The front of a robot's wrist ends in a fixed steel ring, 105 mm across, with the tool flange turning in front of it. In the ring's face are a 72 mm shaft seal and, on an 84 mm circle, eight deep screw recesses that would fill with chips and coolant. Cover them.

Zero is the ring's face. A gasket takes the first 0.8 mm. The flange's hub, 56 mm in diameter, passes through the middle; at 3 mm its 70 mm disc begins, turning at up to 600 degrees a second. You have four M3 threads, 6 mm deep, on a 98 mm circle at 45 degrees. Fitters also use one of those screws as the zero mark for the flange, so it has to stay visible. Rental use means knocks from tools. 400 a year.

Between gasket and turning disc there are only 2.2 mm, so the cover is a flat sheet. At 1.5 mm thick it leaves 0.7 mm of running clearance. Mild steel resists knocks from tools better than aluminium at that thickness. It is laser-cut, tumbled and blackened, since a coat of paint would use up clearance and chip.

The outside is 105 mm, flush with the ring, so there is no edge to catch. The hole is 58 mm, 1 mm clear of the hub all round. The plate therefore covers the screw recesses and most of the seal, and keeps coarse chips off its lip. Coolant and chips thinner than 0.7 mm can still get in under the disc, and are left to the seal's own dust lip.

Four 3.4 mm holes on the 98 mm circle put the screw heads outside the 70 mm disc, where they clear it and the zero screw can be seen. M3 × 6 button screws reach 3.7 mm into the ring.

The model, in CadQuery:

```python
"""End plate. z = 0 is its back, which lies on the gasket, 0.8 mm in front of the ring's face."""

import math
import cadquery as cq


def circle(pcd, count, start=0.0):
    """Places evenly spaced on a bolt circle."""
    return [polar(pcd / 2, start + 360 * k / count) for k in range(count)]


def polar(radius, angle):
    return radius * math.cos(math.radians(angle)), radius * math.sin(math.radians(angle))


CLEAR = {3: 3.4, 4: 4.5, 5: 5.5, 6: 6.6, 8: 9, 10: 11}
END_RING_R = 52.5
END_PLATE_THICK = 1.5
END_SCREWS = circle(98, 4, 45)


cover = (
    cq.Workplane("XY")
    .circle(END_RING_R)
    .circle(29)
    .pushPoints(END_SCREWS)
    .circle(CLEAR[3] / 2)
    .extrude(END_PLATE_THICK)
)

result = cover
```
